- This piece carries the motor controller (350 g) and a precharge unit (70 g) above the battery of an unmanned helicopter.
- Datum: centre line, at the rear row of fixing screws; distances run forward.
- Supports: two 12 mm wide cross bars, at 0 and 54 mm, each with M4 threads 30 mm to either side.
- Controller: 64 × 56 mm, M3 screws at 64 and 136 mm, 22 mm to port.
- Precharge unit: 56 × 36 mm, M3 screws at 26 mm, one 46 mm to starboard and one 18 mm to port. Both units have 2 mm flanges and M3 × 5 screws.
- Room: side plates stand 110 mm apart. The battery slides in 3 mm below the underside, so nothing may stick out there.
- Load: 3 g in a hard landing.
- 120 a year.

A flat sheet does this job. I laser-cut it from 5052-H32, 154 × 106 mm, which leaves 2 mm to each side plate.

The thickness follows from the M3 screws. They go into threads in the sheet itself, because nuts below would catch the battery. At 3 mm there are six turns of thread, and a 5 mm screw through a 2 mm flange ends flush with the underside.

The controller hangs ahead of the front bar, with its middle 40 mm from the bar's face. At 3 g that is 10 N and 0.4 N m. Across 106 × 3 mm the stress is under 3 MPa, so strength decides nothing. A 60 × 28 mm window beside the controller, where nothing is mounted, saves about 13 g.

CAD program (FreeCAD, mm):

```python
"""Front shelf. x runs aft, with the rear row of fixing screws at x = -76; y runs to starboard from the centre line; z = 0 is the underside."""

import FreeCAD as App
import Part
from FreeCAD import Vector

SIDES = (-1, 1)  # port, starboard
CLEAR = {3: 3.4, 4: 4.5, 5: 5.5, 6: 6.6, 8: 9}  # ISO 273 medium
INNER = 55
FRONT_SHELF_T = 3
SPACER_Y = 30
FRONT_SPACER_X = (-130, -76)
FRONT_SHELF = (-220, -66)
ESC_AT, ESC_SIZE, PRECHARGER_AT, PRECHARGER_SIZE = (-176, -22), (64, 56, 34), (-102, 14), (56, 36, 22)  # on the front shelf


def oblong(u0, u1, v0, v1, r, height):
    box = Part.makeBox(u1 - u0, v1 - v0, height, Vector(u0, v0, 0))
    uprights = [e for e in box.Edges if e.BoundBox.ZLength > height / 2]
    return box.makeFillet(r, uprights)


def shelf_screws(xs):
    return [Vector(x, s * SPACER_Y, 0) for x in xs for s in SIDES]


def flange_screws(at, size):
    return [at.multVec(Vector(s * (size[0] / 2 + 4), 0, 0)) for s in SIDES]


ESC = App.Placement(Vector(*ESC_AT, 0), App.Rotation())
PRECHARGER = App.Placement(Vector(*PRECHARGER_AT, 0), App.Rotation(Vector(0, 0, 1), 90))
BOX_SCREWS = [*flange_screws(ESC, ESC_SIZE), *flange_screws(PRECHARGER, PRECHARGER_SIZE)]
t = FRONT_SHELF_T
windows = [oblong(-206, -146, 14, 42, 8, t)]
holes = [(CLEAR[4], shelf_screws(FRONT_SPACER_X)), (3, BOX_SCREWS)]

plate = oblong(*FRONT_SHELF, 2 - INNER, INNER - 2, 4, t)
for window in windows:
    plate = plate.cut(window)
for d, spots in holes:
    for spot in spots:
        plate = plate.cut(Part.makeCylinder(d / 2, t, spot))

result = plate
Part.show(result)
```
